On top of a microscope's focusing post, a jointed arm swings round carrying the magnifier. We need the part that closes the post and bears the arm.

- Post: 16.95 mm across, its end threaded M12 x 1, 16.5 mm deep. Its top face is the datum.
- The arm's flat underside, an eye 24 mm across, runs 6 mm above the datum. It rubs there whenever the arm swings and is of chromed brass.
- A pivot screw with a 5.95 mm shoulder seats at that same level. Its M4 thread goes 7.5 mm down.
- Spring washers press the arm down with 22 N. Arm and magnifier weigh 1 N, acting 58 mm out; a finger may add 2 N at 95 mm.
- The magnifier's 26 mm ring folds back beside this part, and its centre must come within 26 mm of the axis.
- Must not unscrew as the arm swings. Quantity: 1,500 a year.

What keeps the arm level is the width of the face it is pressed on. With a 20 mm face, 22 N resists 22 x 10 = 220 N mm about the rim. The weights bring 48 N mm and the finger 2 x 85 = 170, 218 together, so it just holds. The folded ring then stops with its centre 23 mm from the axis, inside the 26 allowed.

The cap is turned in one piece from free-cutting steel and blackened; steel makes a good rubbing partner for the brass arm. The head is 6 mm high, with its lower edge chamfered 0.8 mm.

Its M12 x 1 thread is 15 mm long, with a relief groove under the head so that the head seats squarely on the post. Thread lock keeps it from turning with the arm. The M4 hole is tapped 9 mm deep and drilled to 11, so the pivot screw seats on its shoulder before it runs out of thread.

The model, in OpenSCAD:

```openscad
// Post cap.

$fn = 96;
eps = 0.01;

PITCH = [[2.5, 0.45], [3, 0.5], [4, 0.7], [6, 1], [8, 1], [12, 1]];  // M8 and M12 are fine threads
CAP_D = 20;
CAP_H = 6;
CAP_EDGE = 0.8;
CAP_M = 12;
CAP_THREAD_L = 15;
CAP_TAP = 9;  // for the pivot screw
CAP_DRILL = 11;
PIVOT_M = 4;

function pitch(m) = lookup(m, PITCH);

function drill_point(d) = d / 2 / tan(118 / 2);

function tap_drill(m) = round((m - pitch(m)) * 100) / 100;

// Diameter and width of the groove between a male thread and its shoulder.
function relief(m) = [
    round((m - 1.4 * pitch(m)) * 10) / 10,
    max(round(1.6 * pitch(m) * 10) / 10, 1)
];

module rod(d, z0, z1) {
    translate([0, 0, z0])
        cylinder(d = d, h = z1 - z0);
}

// A rod with its lower edge chamfered.
module chamfered_rod(d, z0, z1, edge) {
    hull() {
        rod(d, z0 + edge, z1);
        rod(d - 2 * edge, z0, z1);
    }
}

// A blind hole down from z = 0, ending in the drill's point.
module drilled(d, depth) {
    rotate_extrude()
        polygon([
            [0, eps],
            [d / 2, eps],
            [d / 2, -depth],
            [0, -depth - drill_point(d)]
        ]);
}

// A male thread down from a shoulder at z.
module threaded_end(m, z, length) {
    d = relief(m)[0];
    w = relief(m)[1];
    rod(d, z - w - eps, z + eps);
    chamfered_rod(m, z - length, z - w, (m - d) / 2);
}

// A blind thread down from z.
module tapped(m, z, tap_depth, drill_depth) {
    translate([0, 0, z]) {
        rod(m, -tap_depth, eps);
        drilled(tap_drill(m), drill_depth);
    }
}

module cap() {
    difference() {
        union() {
            chamfered_rod(CAP_D, 0, CAP_H, CAP_EDGE);
            threaded_end(CAP_M, 0, CAP_THREAD_L);
        }
        tapped(PIVOT_M, CAP_H, CAP_TAP, CAP_DRILL);
    }
}

cap();
```
